Customers screw their tooling to the end of an actuator's tubular rod. This piece closes the tube and gives them the thread.

Needed, measured from the tube's end face:
- Tooling side: M5 female, 10 deep, in a face 8.5 ahead of the tube; 14 mm across flats for a spanner.
- Tube: 15.91 outside, internal thread M13 × 1, 17 deep.
- During assembly a 16 mm guide bush and a rubber seal are slid over this piece onto the rod.
- A rotating screw inside the tube comes to 24.5 from the end face.
- 130 N push and pull, 0.8 N m of twist.
- Indoor air, handled often; must not rust.
- 3,000 a year.

The tooling thread will be used many times, so I choose steel over aluminium. 11SMnPb30 turns quickly, and 5 µm of nickel protects it.

The head is 15.89 mm in diameter, just under the rod, so bush and seal pass over it. A 0.8 chamfer at the front helps them start. The sharp ends of the flats would nick the seal's lips, so a sleeve fills the flats, no thicker than the head, while bush and seal go on. Four flats, 14 across and 6 long, give a spanner two positions and leave a full round collar against the tube.

Behind the head a 15 mm spigot carries the M13 × 1 thread, with a 1.5 mm run-out groove so the shoulder seats on the tube. It ends 9.5 mm short of the rotating screw. The M5 is drilled 12.5 deep and so reaches into the spigot. At the 11.6 groove the wall around it is still 3.3 mm, and 130 N gives only about 1.5 MPa there.

The part in FreeCAD (millimetres):

```python
"""Rod end socket. Z runs from the tooling face into the tube, whose end face lies at z = 8.5."""

import FreeCAD as App
import Part
from FreeCAD import Vector

ROD_PLAY, CHROME = 0.09, 0.01  # pressing the bushing in takes up to 0.03 of the play
LEAD_IN = 0.3  # chamfer on the head's rear rim and the M5's mouth
M5 = 5
FINE_PITCH = 1
RELIEF_W = 1.5  # thread run-out grooves
ROD_D = 16
SOCKET_HEAD_L = 8.5
SOCKET_AF, SOCKET_FLAT_L, SOCKET_CHAMFER = 14, 6, 0.8
SOCKET_TAP_L, SOCKET_DRILL_L = 10, 12.5
ROD_THREAD_D, ROD_SPIGOT_L, ROD_RELIEF_D = 13, 15, 11.6  # M13 x 1
ROD_GROUND_D = ROD_D - ROD_PLAY - 2 * CHROME


def half_section(*corners):
    """The half section of a round piece, through corners (diameter, z)."""
    points = [Vector(d / 2, 0, z) for d, z in corners]
    return Part.Face(Part.makePolygon(points + points[:1]))


def revolve(section):
    """The round piece of a half section, about Z."""
    return section.revolve(Vector(0, 0, 0), Vector(0, 0, 1), 360)


def tapped_hole(d, pitch, thread, drilled):
    """A blind tapped hole up from z = 0: the chamfered thread at its major diameter, then the tap drill."""
    return revolve(half_section(
        (0, 0), (d + 2 * LEAD_IN, 0), (d, LEAD_IN), (d, thread),
        (d - pitch, thread), (d - pitch, drilled), (0, drilled)))


head, end, run_out = ROD_GROUND_D, SOCKET_HEAD_L + ROD_SPIGOT_L, SOCKET_HEAD_L + RELIEF_W
thread_chamfer = 0.7 * FINE_PITCH
socket = revolve(half_section(
    (0, 0), (head - 2 * SOCKET_CHAMFER, 0), (head, SOCKET_CHAMFER),
    (head, SOCKET_HEAD_L - LEAD_IN), (head - 2 * LEAD_IN, SOCKET_HEAD_L),
    (ROD_RELIEF_D, SOCKET_HEAD_L), (ROD_RELIEF_D, run_out), (ROD_THREAD_D, run_out),
    (ROD_THREAD_D, end - thread_chamfer), (ROD_THREAD_D - 2 * thread_chamfer, end), (0, end)))

# wrench flats
around = Part.makeBox(2 * ROD_D, 2 * ROD_D, SOCKET_FLAT_L, Vector(-ROD_D, -ROD_D, 0))
square = Part.makeBox(SOCKET_AF, SOCKET_AF, SOCKET_FLAT_L, Vector(-SOCKET_AF / 2, -SOCKET_AF / 2, 0))
socket = socket.cut(around.cut(square))

socket = socket.cut(tapped_hole(M5, 0.8, SOCKET_TAP_L, SOCKET_DRILL_L))

result = socket
Part.show(result)
```
